- One of 12 equal middle pieces of a robot's lift counterweight; two end pieces have the same outline. All 14 together should weigh about 150 kg and stand no more than 750 mm high.
- 2,400 a year. A fitter stacks them by hand.
- Datum: the middle of the stack, seen from above; y to the rear.
- It slides up and down between posts at x = ±115 mm, with things fixed at y = -80 and a plate at y = 83.
- Guide bars, 16 x 16 mm, stand on the posts at y = 0, from x = ±99 outward. Shoes on the end pieces run on them with 1.5 mm of play.
- A fixed cable tube, 60 mm across, stands at (0, -50.5).
- Two M16 tie rods run through the stack at x = ±38, y = 0.

This is dead weight, so the cheapest thick plate will do: S235, flame-cut, with only the rod holes drilled. Flame-cut edges are rough, and I leave several millimetres everywhere.

The block is 220 x 150 mm, 5 mm off each post. Notches 24 mm wide and 16 mm deep pass the guide bars with 4 to 5 mm round them, more than the shoes' play, so steel never rubs on steel. A bay 72 mm wide, open to the front, goes round the cable tube with 6 mm to spare, and its mouth is chamfered. The outer corners are cut off by 20 mm.

What remains is about 27,100 mm². At 50 mm thick that is 10.6 kg, which one person can lift, and fourteen make 149 kg in a stack of 700 mm. The rod holes are 17.5 mm; 18 mm of steel stays between each and the bay.

The part in build123d (millimetres):

```python
"""Weight slab."""

from build123d import *

CLEAR = {3: 3.4, 4: 4.5, 5: 5.5, 6: 6.6, 8: 9, 10: 11, 12: 13.5, 14: 15.5, 16: 17.5, 20: 22}
HARNESS_FACE = -33.5
TUBE_D = 60
TUBE_Y = HARNESS_FACE + TUBE_D / 2
SLAB_W = 220
SLAB_D = 150
SLAB_T = 50
SLAB_CORNER = 20
SLAB_NOTCH, SLAB_BAY, SLAB_MOUTH = (24, 16), TUBE_D + 12, 6  # round the guide bars and the harness tube
ROD_X = 38
WEIGHT_Y = 47
DOWN = (Align.CENTER, Align.CENTER, Align.MAX)


def on(points, z=0.0, facing=Rot(0, 0, 0)):
    """Places at height z over points in the plane."""
    return [Pos(x, y, z) * facing for x, y in points]


def drilled(d, depth):
    Cylinder(d / 2, depth, align=DOWN, mode=Mode.SUBTRACT)


RODS = [(-ROD_X, 0), (ROD_X, 0)]


def slab_blank():
    with BuildSketch() as blank:
        Rectangle(SLAB_W, SLAB_D)
        chamfer(blank.vertices(), SLAB_CORNER)
        with Locations((-SLAB_W / 2, 0), (SLAB_W / 2, 0)):  # clear of the guide bars
            RectangleRounded(2 * SLAB_NOTCH[1], SLAB_NOTCH[0], 4, mode=Mode.SUBTRACT)
        with Locations((0, -SLAB_D / 2)):
            SlotCenterToCenter(2 * (TUBE_Y - WEIGHT_Y) + SLAB_D, SLAB_BAY, rotation=90, mode=Mode.SUBTRACT)
        chamfer([v for v in blank.vertices().group_by(Axis.Y)[0] if abs(v.X) < SLAB_BAY], SLAB_MOUTH)
    return blank.sketch


with BuildPart() as slab:
    extrude(slab_blank(), SLAB_T)
    with Locations(*on(RODS, SLAB_T)):
        drilled(CLEAR[16], SLAB_T)

result = slab.part
```
